Each rotor pod of our toy drone is open below and needs a cover: 400,000 a year. Datum is the rotor axis and the pod's mouth, z up into the pod, x away from the craft.

- Pod's inner wall: radius 14.9 about the axis and 6.6 about x −14.9, joined by flats. On both sides of the guard's slot, out to y ±4, it is thickened to a flat at x 14.35, with a rib at y ±3.3 that stands in to x 14.15.
- Arm side: a doorway about 12 wide cuts the wall there (outer radius 7.5) up to z 7.5.
- Screw bosses: end at z 2.5, at (15.3, ±10) and (−25.5, 0), for 1.4 screws with 2.7 heads. The first two stand outside the pod's wall, which is notched toward each up to z 2.5: 5.3 wide at the mouth, 5.0 at the top.
- Guard's key: 4.2 wide, in a 4.5 slot at x 13 to 16. It drops out unless held at z 0.9; allow 15 N.
- Gear: 24.4 across, lowest point z 2.5.
- Pinion: at x −13.95, underside z 3.6. It may creep down its shaft by 0.6 at most.

The motor needs air, and fingers must stay off the teeth.

This is a flat ABS plate, 0.9 mm thick, with 0.15 mm of gap to the pod's wall. That leaves 1.6 mm under the gear's hub.

Air and fingers set the openings: six radial slots 5.2 mm wide with ribs at least 1.5 between them, and one slot of 7 x 2.4 under the motor.

The plate does three more jobs. A tongue 4.1 mm wide fills the guard's slot and stands under its key, so the guard can't drop. A 2 mm pin rises to z 3.0 below the pinion and stops it after 0.6 mm. A curved tab, 7.5 high, closes the doorway under the arm and continues the pod's outer wall.

Three ears, 4.7 across, reach the bosses. The screw heads sink into recesses 1.4 deep, which leaves 1.1 mm under each head. All features rise straight from the plate, so a simple moulding tool makes it.

The model, in build123d:

```python
"""Pod base. Closes a pod from below, and traps the guard's key. The pod's mouth, the brief's z 0, lies at z = 41.5 here."""

from math import acos, atan2, copysign, cos, degrees, radians, sin, tan
from build123d import *

POD_WALL = 0.9
DRAFT = 1.0
SHUT_OFF = 3.0  # draft where steel shuts on steel
GAP = 0.15  # between mouldings that only meet
SMALL_CLEAR = 1.7
SMALL_BORE = 2.9
DECK_Z = 49
ARM = [(22, 7.1, 57.2, 3, 62.4), (35, 6.25, 56.2, 2.7, 61), (42, 5.85, 55.5, 2.5, 59.7), (54, 5.5, 55, 2.4, 58.8)]
POD_R = 15.8
POD_Z = 41.5
TOWER_X = -14.9
TOWER_R = 7.5
POSTS = [(15.3, -10), (15.3, 10)]
POST_Z = 44
ARM_POST = (-25.5, 0)
EAR_D, BASE_TOP = 4.7, POD_Z + POD_WALL
KEY_HALF = 2.1
KEY_FLANGE = (12.7, 14.2, 4.3)
MODULE = 0.3
PINION_TEETH = 13
GEAR_TEETH = 80
MOTOR_X = -MODULE * (PINION_TEETH + GEAR_TEETH) / 2
PINION_Z = 45.1


def lean(height, draft=DRAFT):
    return abs(height) * tan(radians(draft))


def peg(x, y, z0, z1, d, draft=DRAFT, plane=Plane.XY):
    """A round boss or core pin, d across at z0 and narrowing toward z1."""
    foot = Plane(plane.from_local_coords((x, y, z0)), x_dir=plane.x_dir, z_dir=plane.z_dir * copysign(1, z1 - z0))
    if not draft:
        return Solid.make_cylinder(d / 2, abs(z1 - z0), foot)
    return Solid.make_cone(d / 2, d / 2 - lean(z1 - z0, draft), abs(z1 - z0), foot)


def prism(points, z0, z1, draft=DRAFT, radius=0, plane=Plane.XY):
    """A polygon at z0, its corners rounded by radius, narrowing toward z1."""
    with BuildPart() as part:
        with BuildSketch(plane.offset(z0)) as outline:
            turn = sum(a[0] * b[1] - a[1] * b[0] for a, b in zip(points, [*points[1:], points[0]]))
            Polygon(*(points if turn > 0 else points[::-1]), align=None)
            if radius:
                fillet(outline.vertices(), radius)
        face = outline.sketch.face()
        extrude(face if z1 > z0 else -face, abs(z1 - z0), taper=draft)
    return part.part.solid()


def oblong(x, y, length, width):
    return [(x + i * length / 2, y + j * width / 2) for i, j in ((-1, -1), (1, -1), (1, 1), (-1, 1))]


def skirt_outline(inset):
    """The flats that join the drum to the tower, sunk a little into both."""
    slope = acos((POD_R - TOWER_R) / -TOWER_X)
    drum, tower = POD_R - inset - 0.1, TOWER_R - inset - 0.1
    half = [(-drum * cos(slope), drum * sin(slope)), (TOWER_X - tower * cos(slope), tower * sin(slope))]
    return half + [(x, -y) for x, y in half[::-1]]


def post_place(x, y):
    """At the rotor shaft, with x pointing to a post."""
    return Rot(0, 0, degrees(atan2(y, x)))


def base_outline(inset):
    """A sketch of the pod's room at its mouth, less inset."""
    with BuildSketch() as outline:
        Circle(POD_R - POD_WALL - inset)
        with Locations((TOWER_X, 0)):
            Circle(TOWER_R - POD_WALL - inset)
        Polygon(*skirt_outline(POD_WALL + inset), align=None)
    return outline.sketch


def base_holes():
    return [peg(*p, POD_Z, z, d, 0) for p in (*POSTS, ARM_POST) for z, d in ((POST_Z - 1.1, SMALL_BORE), (POST_Z, SMALL_CLEAR))]


with BuildPart() as tab:
    add(peg(TOWER_X, 0, POD_Z, DECK_Z, 2 * TOWER_R, 0.7))
    add(peg(TOWER_X, 0, BASE_TOP, DECK_Z, 2 * (TOWER_R - POD_WALL - 0.2), -0.7), mode=Mode.SUBTRACT)
    add(prism(oblong(-22.5, 0, 7, 2 * ARM[-1][1] + 2 * lean(DECK_Z - POD_Z, SHUT_OFF) - 0.1), POD_Z, DECK_Z, SHUT_OFF), mode=Mode.INTERSECT)
with BuildPart() as base:
    with BuildSketch(Plane.XY.offset(POD_Z)):
        add(base_outline(GAP))
        with Locations((KEY_FLANGE[1] + 0.8, 0)):
            Rectangle(2, 13, mode=Mode.SUBTRACT)
        with Locations((POD_R - 1.3, 0)):
            Rectangle(2.4, 2 * KEY_HALF - 0.1)
        with PolarLocations(8.4, 6, 30):
            SlotOverall(8.6, 5.2, mode=Mode.SUBTRACT)
        with Locations((MOTOR_X - 3.4, 0)):
            SlotOverall(7, 2.4, rotation=90, mode=Mode.SUBTRACT)
    extrude(amount=POD_WALL)
    add(tab.part)
    add(peg(MOTOR_X, 0, POD_Z, PINION_Z - 0.6, 2))  # keeps the pinion from walking out of mesh
    for x, y in POSTS:
        add(prism(oblong(POD_R + 0.3, 0, 4.2, EAR_D - 0.3), POD_Z, BASE_TOP, 0).moved(post_place(x, y)))
        add(prism(oblong(POD_R + 0.75, 0, 3.3, EAR_D - 0.3), POD_Z, POST_Z, 0).moved(post_place(x, y)))
    add(prism(oblong(ARM_POST[0] + 2, 0, 3, 2), POD_Z, POST_Z, 0))
    add([peg(*p, POD_Z, POST_Z, EAR_D, 0) for p in (*POSTS, ARM_POST)])
    add(base_holes(), mode=Mode.SUBTRACT)

result = base.part
```
